- Four of these hold two gear-drive plates parallel, 30 mm apart face to face, and keep their bearing bores in line.
- Front plate: 10 mm thick, 8 H7 hole, with a 1.2 mm steel sheet clamped against its outer face.
- Rear plate: 8 mm thick, 8 H7 hole, spanned from outside by the 11.8 mm flanged head of an M5 × 10 screw.
- M5 screws or studs enter from both ends. The longest reaches 13 mm in from the outer face of the steel sheet.
- Load: up to 3 kN of screw clamp at each end.
- Dry, closed drive bay; light matters in a portable machine.
- 1,200 a year.

Two jobs meet here: distance and alignment. A turned 6061 bar does both, with a 14 mm body cut to 30 mm between shoulders and a 7.97 mm spigot at each end. The spigots sit in the plates' 8 H7 holes with about 0.03 mm of play, so no separate dowels are needed.

Each spigot is 7.5 mm long, 0.5 short of the thinner plate. The screw therefore pulls the plate onto the shoulder and never bottoms on the spigot. At the rear this takes the flanged head: a plain M5 head, 8.5 to 9.5 mm across, would hardly bear around the chamfered 8 mm hole.

Both ends are tapped M5, 11 mm deep. The longest stud passes 1.2 + 10 − 7.5 = 3.7 mm before it reaches the thread, so it uses 9.3 mm. The rear screws pass as little as 0.5 mm and use up to 9.5 mm. Between the two holes the bar stays solid.

After chamfers the shoulder bears on about 73 mm², so 3 kN gives 41 MPa, which aluminium takes easily. Both ends are alike, so it cannot be fitted the wrong way round.

CAD program (build123d, mm):

```python
"""Spacer."""

from build123d import *

BAY = 30
SPACER_D = 14
SPIGOT_D = 8
SPIGOT_L = 7.5
PITCH = {3: 0.5, 4: 0.7, 5: 0.8, 6: 1, 12: 1}


def half_section(*corners):
    """The section of a turned piece, from corners (diameter, z) or (diameter, z, chamfer)."""
    with BuildSketch() as sketch:
        with BuildLine():
            Polyline([(c[0] / 2, c[1]) for c in corners], close=True)
        make_face()
        for d, z, size in (c for c in corners if len(c) == 3):
            chamfer(sketch.vertices().sort_by_distance((d / 2, z, 0))[0], size)
    return Plane.XZ * sketch.sketch


def tapped(d, depth):
    """Corners of a blind tapped hole from its mouth inward: thread, tap drill and point."""
    core, bottom = d - PITCH[d], depth + 2 * PITCH[d]
    return (d, 0), (d, depth), (core, depth), (core, bottom), (0, bottom + 0.3 * core)


end, spigot = BAY + SPIGOT_L, SPIGOT_D - 0.03
with BuildPart() as spacer:
    revolve(half_section(*[(d, z - SPIGOT_L) for d, z in reversed(tapped(5, 11))], (spigot, -SPIGOT_L, 0.4), (spigot, 0), (SPACER_D, 0, 0.4),
                         (SPACER_D, BAY, 0.4), (spigot, BAY), (spigot, end, 0.4), *[(d, end - z) for d, z in tapped(5, 11)]), Axis.Z)

result = spacer.part
```
